In a metronome with a bell, this cam draws the hammer back and releases it on every second beat.

Mating parts, measured from the shaft's axis:

- The shaft is 3 mm square and turns once in 24 beats, anticlockwise seen from the escape wheel. Only 2.5 N mm drives it.
- The hammer's follower is 0.5 mm thick and rests 8.5 mm from the axis. It needs at least 1 mm of slow lift, then a sudden drop. One drop must lie 22.6° clockwise of the normal to a flat of the square, seen from the wheel.
- The player shifts the follower sideways in steps of 2.5 mm, even while the shaft turns: onto this cam from the free side, or from the next cam.
- The next cam lies flat against the side toward the wheel. It carries a small moulding stub at 6.2 mm radius.

It runs dry, indoors. Yearly need: 100,000.

Twenty-four beats a turn and a stroke every second one make 12 teeth, 30° apart. The drive is weak, so each tooth's ramp is spread over 26° of that, with a 2° land before a radial drop. The tips are at 9.8 mm, which gives 1.3 mm of lift from the follower's rest. The root is at 8.2 mm, so the follower is clear of it between strokes.

The cam is 2.5 mm thick, one step of the follower. Its teeth narrow to a 0.9 mm crest, and the sloping sides let the follower climb when it is shifted against a tooth.

I mould it in acetal, which slides on steel without oil. The hole is 3.05 mm square. A ring groove in the face toward the wheel, 0.6 mm deep at 6.2 mm radius, takes the next cam's stub, so the two lie flat at any angle.

CAD program (CadQuery, mm):

```python
"""Two-beat cam. Lifts the hammer once in two beats. The teeth's sides slope, so the follower rides up them when it is shifted sideways.
Z is the shaft's axis, and the escape wheel lies toward +Z."""

from math import atan2, cos, degrees, radians, sin, sqrt, tan
import cadquery as cq

LEAN, PIVOT = 10, (0, -38.9, 53)
SWING = cq.Plane(origin=PIVOT, xDir=(1, 0, 0), normal=(0, -cos(radians(LEAN)), sin(radians(LEAN))))
ARBOR = cq.Vector(6, 37)
MODULE = 0.5
GEAR_TEETH = 96
PINION_TEETH = 10
WHEEL_TEETH = 12
WHEEL_BELOW = 19
SQUARE_HOLE = 3.05
CAM_T = 2.5
CAM_CREST = 0.8
CAM_ROOT = 8.2
CAM_TIP = 9.8
CAM_LAND = 2
CAM_RAMP = 28
CAM_DROP = -8
GATE_R, GROOVE_W, GROOVE_DEPTH = 6.2, 2.4, 0.6
CENTRES = MODULE * (GEAR_TEETH + PINION_TEETH) / 2
ARBOR_SEEN = SWING.toLocalCoords(cq.Vector(0, ARBOR.x, ARBOR.y))
WHEEL_Z = ARBOR_SEEN.z + sqrt(CENTRES**2 - (WHEEL_BELOW + ARBOR_SEEN.y) ** 2)


def beside(y, z):
    """A point of the pendulum's leaning frame, in the upright plane square to the cam's shaft."""
    p = SWING.toWorldCoords((0, y, z))
    return cq.Vector(p.y, p.z)


def polar(r, angle):
    return (r * cos(radians(angle)), r * sin(radians(angle)))


ESCAPE = beside(-WHEEL_BELOW, WHEEL_Z)
MESH = degrees(atan2((ARBOR - ESCAPE).y, (ARBOR - ESCAPE).x))


def turned(profile):
    """A round piece from its (radius, z) outline."""
    return cq.Workplane("XZ").polyline(profile).close().revolve(360, (0, 0, 0), (0, 1, 0))


beats = 2

teeth = 2 * WHEEL_TEETH // beats
outline = cq.Workplane("XY").moveTo(*polar(CAM_ROOT, CAM_DROP - MESH))
for k in range(teeth):
    a = CAM_DROP - MESH + 360 * k / teeth
    outline = (
        outline.lineTo(*polar(CAM_TIP, a))
        .lineTo(*polar(CAM_TIP, a + CAM_LAND))
        .threePointArc(polar((CAM_TIP + CAM_ROOT) / 2, a + (CAM_LAND + CAM_RAMP) / 2), polar(CAM_ROOT, a + CAM_RAMP))
        .threePointArc(polar(CAM_ROOT, a + (CAM_RAMP + 360 / teeth) / 2), polar(CAM_ROOT, a + 360 / teeth))
    )
cam = outline.close().moveTo(0, 0).rect(SQUARE_HOLE, SQUARE_HOLE).extrude(CAM_T)

flank = (CAM_T - CAM_CREST) / 2
cam = cam.intersect(
    turned([(0, 0), (CAM_ROOT + 0.1, 0), (CAM_TIP + 0.1, flank), (CAM_TIP + 0.1, CAM_T - flank), (CAM_ROOT + 0.1, CAM_T), (0, CAM_T)])
)

# a ring groove takes the gate's vestige of the next cam, so that they stack flat
half_top = GROOVE_W / 2
half_floor = half_top - GROOVE_DEPTH / tan(radians(70))
groove = (
    cq.Sketch()
    .polygon(
        [
            (GATE_R - half_top, CAM_T),
            (GATE_R - half_floor, CAM_T - GROOVE_DEPTH),
            (GATE_R + half_floor, CAM_T - GROOVE_DEPTH),
            (GATE_R + half_top, CAM_T),
            (GATE_R - half_top, CAM_T),
        ]
    )
    .vertices("<Y")
    .fillet(0.5)
)
cam = cam.cut(cq.Workplane("XZ").placeSketch(groove).revolve(360, (0, 0, 0), (0, 1, 0)))

result = cam
```
